To close a prosthetic finger, a turning screw draws this part toward the wrist with up to 150 N over 21.6 mm. It slides in a 7 mm aluminium bore and pulls a brass link, 2.9 mm thick with a 4.2 mm eye, on a 2 mm pin square to the bore. Take that pin as datum. The stainless No. 6-32 screw ends 24.2 mm behind it with the finger open and 2.7 mm behind it with the finger shut, when a bearing's shoulder is 29.2 mm behind. A fixed 1.5 mm pin crosses the bore parallel to the link's pin, its near side 2.9 mm off the axis; it passes from 26.6 mm to 5.0 mm behind the datum, and is there to stop rotation. The parts are greased but not sealed. Yearly need: 1,600.

Nut and pull rod are one turned piece of phosphor bronze, which runs well on a stainless screw; the outside is nickel-plated. At 6.95 mm it has 0.05 mm of play in its bore.

The No. 6-32 thread fills only the last 8 mm, ending 29 mm behind the pin, just short of the bearing's shoulder. With the finger open about 4 mm of it is still engaged. Ahead of the thread a 3.6 mm bore lets the screw pass as the finger shuts.

The nose has a 3 mm slot for the link and a 1.98 mm hole that grips the pin. This is the weakest section: two cheeks of 5 mm² each, so 150 / 10 = 15 MPa.

A flat 2.85 mm from the axis slides under the fixed pin with 0.05 mm to spare, so the rod cannot turn with the screw. The flat is 23.6 mm long, and its ends also limit the stroke.

CAD program (build123d, mm):

```python
"""Finger rod."""

import math
from build123d import *

ADD = Mode.ADD
CUT = Mode.SUBTRACT
PLAY = 0.05
PIN_SEAT = 1.98
ROD_D = 7
ROD_LENGTH = 29
ROD_NOSE = 2.6
ROD_SLOT = 3
ROD_BORE = 3.6
NUT_LENGTH = 8
ROD_SLOT_DEPTH = 3.3
ROD_FLAT = 2.85
ROD_FLAT_SPAN = (-27.8, -4.2)
LEAD_D = 3.505
ROD_HEAD = 3.9
ALONG_Y = Plane.ZX  # sketches in (z, x), lengths in y


def outline(points, grow=0):
    """A sketch through corners (x, y) or (x, y, radius), grown outward if asked."""
    corners = [Vector(*p[:2]) for p in points]
    if sum(a.cross(b).Z for a, b in zip(corners, corners[1:] + corners[:1])) < 0:
        return outline(points[::-1], grow)
    turns = []
    for before, corner, after, given in zip(corners[-1:] + corners, corners, corners[1:] + corners, points):
        come, go = (corner - before).normalized(), (after - corner).normalized()
        half = math.atan2(come.cross(go).Z, come.dot(go)) / 2
        out = (come + go).normalized().cross(Vector(0, 0, 1))
        corner += out * grow / math.cos(half)
        radius = math.copysign(given[2], half) + grow if len(given) == 3 else 0
        reach = radius * math.tan(half)
        turns.append([corner - come * reach, corner - out * radius * (1 / math.cos(half) - 1), corner + go * reach] if radius else [corner])
    with BuildSketch(mode=Mode.PRIVATE) as sketch:
        with BuildLine():
            for this, following in zip(turns, turns[1:] + turns):
                if len(this) == 3:
                    ThreePointArc(*this)
                Line(this[-1], following[0])
        make_face()
    return sketch.sketch


def rectangle(x0, x1, y0, y1, radius=0):
    return outline([(x, y, radius) if radius else (x, y) for x, y in ((x0, y0), (x1, y0), (x1, y1), (x0, y1))])


def pad(sketch, start, end, mode=ADD, plane=Plane.XY, taper=0):
    """Extrudes a sketch from one height over the plane to another."""
    return extrude(plane.offset(start) * sketch, abs(end - start), dir=plane.z_dir * math.copysign(1, end - start), taper=taper, mode=mode, clean=False)


def boss(places, d, start, end, plane=Plane.XY, mode=ADD, taper=0):
    with BuildSketch(mode=Mode.PRIVATE) as sketch:
        with Locations(*places):
            Circle(d / 2)
    return pad(sketch.sketch, start, end, mode, plane, taper)


def drill(places, d, start, end, plane=Plane.XY, taper=0):
    return boss(places, d, start, end, plane, CUT, taper)


def turn(profile, mode=ADD, at=Location()):
    """Revolves corners (diameter, z) about Z."""
    return revolve(at * (Plane.XZ * outline([(d / 2, z) for d, z in profile])), Axis.Z.located(at), mode=mode)


def rod_profile(shank, head):
    """From the nose back to the shank; a head lands on the guide and ends the stroke."""
    d = head or shank
    return [(d - 0.8, ROD_NOSE), (d, ROD_NOSE - 0.4)] + ([(d, -ROD_HEAD), (shank, -ROD_HEAD)] if head else [])


guide = ROD_D
length = ROD_LENGTH
head = None

d = guide - PLAY
with BuildPart() as part:
    turn([(LEAD_D, -length), (d - 0.6, -length), (d, 0.3 - length), *rod_profile(d, head)[::-1], (ROD_BORE, ROD_NOSE), (ROD_BORE, NUT_LENGTH - length), (LEAD_D, NUT_LENGTH - length)])
    pad(rectangle(-5, 5, -ROD_SLOT / 2, ROD_SLOT / 2), -ROD_SLOT_DEPTH, ROD_NOSE, CUT)
    drill([(0, 0)], PIN_SEAT, -5, 5, ALONG_Y)
    if not head:  # the guide pin runs on a flat and ends the stroke
        pad(rectangle(-4, -ROD_FLAT, -4, 4), *ROD_FLAT_SPAN, CUT)

result = part.part
```
